- Board of a pull-out writing surface above the drawers of a dental cabinet.
- It runs in an opening 440 mm wide and 16 mm high. Datum: the case's front line; the back panel is 434 mm behind it.
- A shaped front strip, 15 mm thick, ends 46 mm behind the datum. Its last 22 mm are cut away to half thickness, from above.
- Travel 280 mm. A stop block under the board, 70 mm long and 60 mm wide, must then meet a rail whose rear edge is 70 mm behind the datum. Two 4 mm screws, 28 mm apart across the board, hold the block and enter it by 11 mm.
- Load: 100 N at the front edge, fully out.
- Humidity 30 to 75 %, and it must not jam.
- 100 a year.

A solid board this wide could swell several millimetres across the grain and bind in its opening, so this is plywood, sawn from the sheet. At 438 mm wide and 15 mm thick it has 1 mm of play each way.

Fully out, the moment at the case front is 100 N x 280 mm = 28 Nm. Over 438 x 15 mm that is 1.7 MPa. The board reaches back to the panel at 434 mm, so 154 mm stays inside to hold it level.

At the front, the lower half is rebated for 22 mm, and the remaining 7.5 mm lies on the strip's step as a wide glue joint. The stop's screw holes are 385 mm behind the datum: 70 for the rail, 280 of travel and half the block. They are 12 mm deep and leave 3 mm, so the writing face is unbroken.

CAD program (CadQuery, mm):

```python
"""Slide."""

import cadquery as cq

BAY = 500
BAY_DEPTH = 440
BAY_SIDE = 30
RAIL = 18
BAY_OPENING = BAY - 2 * BAY_SIDE
CASE_H = 234
GAP = 1
PLY = 6
CLEAT_W = 70
CLEAT_SCREWS = (-14, 14)
BAY_RAILS = (82, 182, CASE_H - RAIL)
RAIL_W = 70
SLIDE_T = BAY_RAILS[2] - BAY_RAILS[1] - RAIL - GAP
SLIDE_FRONT, SLIDE_LAP, SLIDE_TRAVEL = 46, 22, 280  # a plywood board is lapped into the slide's oak front

SLIDE_HALF, SLIDE_STOP = BAY_OPENING / 2 - GAP, RAIL_W + SLIDE_TRAVEL + CLEAT_W / 2  # a cleat under the slide meets the rail

slide_back = BAY_DEPTH - PLY
lap_start = SLIDE_FRONT - SLIDE_LAP

slide = (
    cq.Workplane("YZ")
    .moveTo(lap_start, SLIDE_T / 2)
    .lineTo(SLIDE_FRONT, SLIDE_T / 2)
    .lineTo(SLIDE_FRONT, 0)
    .lineTo(slide_back, 0)
    .lineTo(slide_back, SLIDE_T)
    .lineTo(lap_start, SLIDE_T)
    .close()
    .extrude(SLIDE_HALF, both=True)
)

screw_holes = (
    cq.Workplane("XY")
    .pushPoints([(x, SLIDE_STOP) for x in CLEAT_SCREWS])
    .circle(2.8 / 2)
    .extrude(12)
)

result = slide.cut(screw_holes)
```
